Two bearings in a robot's elbow carry the turning forearm. Something must clamp their outer rings into the aluminium housing.

Datum: the bearing axis; angles from the direction of the gearhead.

- Bearings 80 × 110 × 16, with a spacer between their outer rings. The front one stands 0.3 proud of the housing's flat face
- Only the outer ring may be touched
- A gearhead with a flange of 94 diameter sits in the same face, 99 from the axis, and must come out without disturbing the bearings
- A gear of 165 diameter turns 10.7 in front of the bearing's face
- Clear room up to 170 diameter; the face can be tapped
- Pull along the axis: 32 kg of forearm and tool, taken as 1 kN with acceleration
- Grease; 100 a year

What limits this piece is the gear in front. A 4 thick plate with M5 cap screws, whose heads are 5 high, leaves 1.7 of the 10.7. A flat ring laser-cut from S235 and blackened is enough.

Its bore is 102, so it overlaps the 110 outer ring by 4 and stays clear of the inner one. The outside is 144. Because the bearing stands 0.3 proud, the screws press on the rings and not on the housing.

A 110 circle round the gearhead's centre is cut away, 8 clear of its flange. The cut runs through to the bore and leaves an open C. The gear in front, 82.5 in radius, lies over part of that flange, so the forearm must first be drawn out with its shaft and gear. The gearhead can then come out while the retainer stays on and keeps the outer rings clamped. But the bearings are disturbed, so that need is missed: the nut behind them comes off, the shaft leaves their inner rings, and their preload must be set again afterwards. No change to this plate cures that. The joint in front must be changed, so that gear and forearm come off forward and leave the shaft in its bearings, clear of the gearhead.

Four screws on a 64 radius, at 60°, 140°, 220° and 300°, hold both ends of the C. Each carries about 250 N of the pull.

The model, in FreeCAD:

```python
"""Bearing retainer.

The bearing axis is z; the plate lies on the bearing at z = 0, with the gear toward +z.
The gearhead's direction, from which the brief counts its angles, is at -60 degrees from x.
"""

import math
import FreeCAD as App
import Part
from FreeCAD import Vector

CLEAR = {3: 3.4, 4: 4.5, 5: 5.5, 6: 6.6, 8: 9, 10: 11, 12: 13.5, 16: 17.5}  # ISO 273, medium


def polar(r, angle):
    return r * math.cos(math.radians(angle)), r * math.sin(math.radians(angle))


ROLL_HEAD = {"name": "Axis 4 gearhead", "od": 94}
PINION4, WHEEL4 = (1.5, 24), (1.5, 108)  # module, teeth


def centres(a, b):
    return a[0] * (a[1] + b[1]) / 2


MOTOR4_WAY = -60
MOTOR4_YZ = polar(centres(PINION4, WHEEL4), MOTOR4_WAY)
RETAINER, RETAINER_THREADS = (102, 144, 4), [polar(64, MOTOR4_WAY + a) for a in (60, 140, 220, 300)]


def disc(d, x=0, y=0):
    circle = Part.Circle(Vector(x, y, 0), Vector(0, 0, 1), d / 2)
    return Part.Face(Part.Wire(circle.toShape()))


def plate(sketch, thickness, windows=()):
    """A flat piece cut from sheet or plate."""
    up = Vector(0, 0, thickness)
    piece = sketch.extrude(up)
    for window in windows:
        piece = piece.cut(window.extrude(up))
    return piece


def make_bearing_retainer():
    bore, od, t = RETAINER
    return plate(disc(od), t, windows=[disc(bore), disc(ROLL_HEAD["od"] + 16, *MOTOR4_YZ), *[disc(CLEAR[5], *p) for p in RETAINER_THREADS]])


result = make_bearing_retainer()
Part.show(result)
```
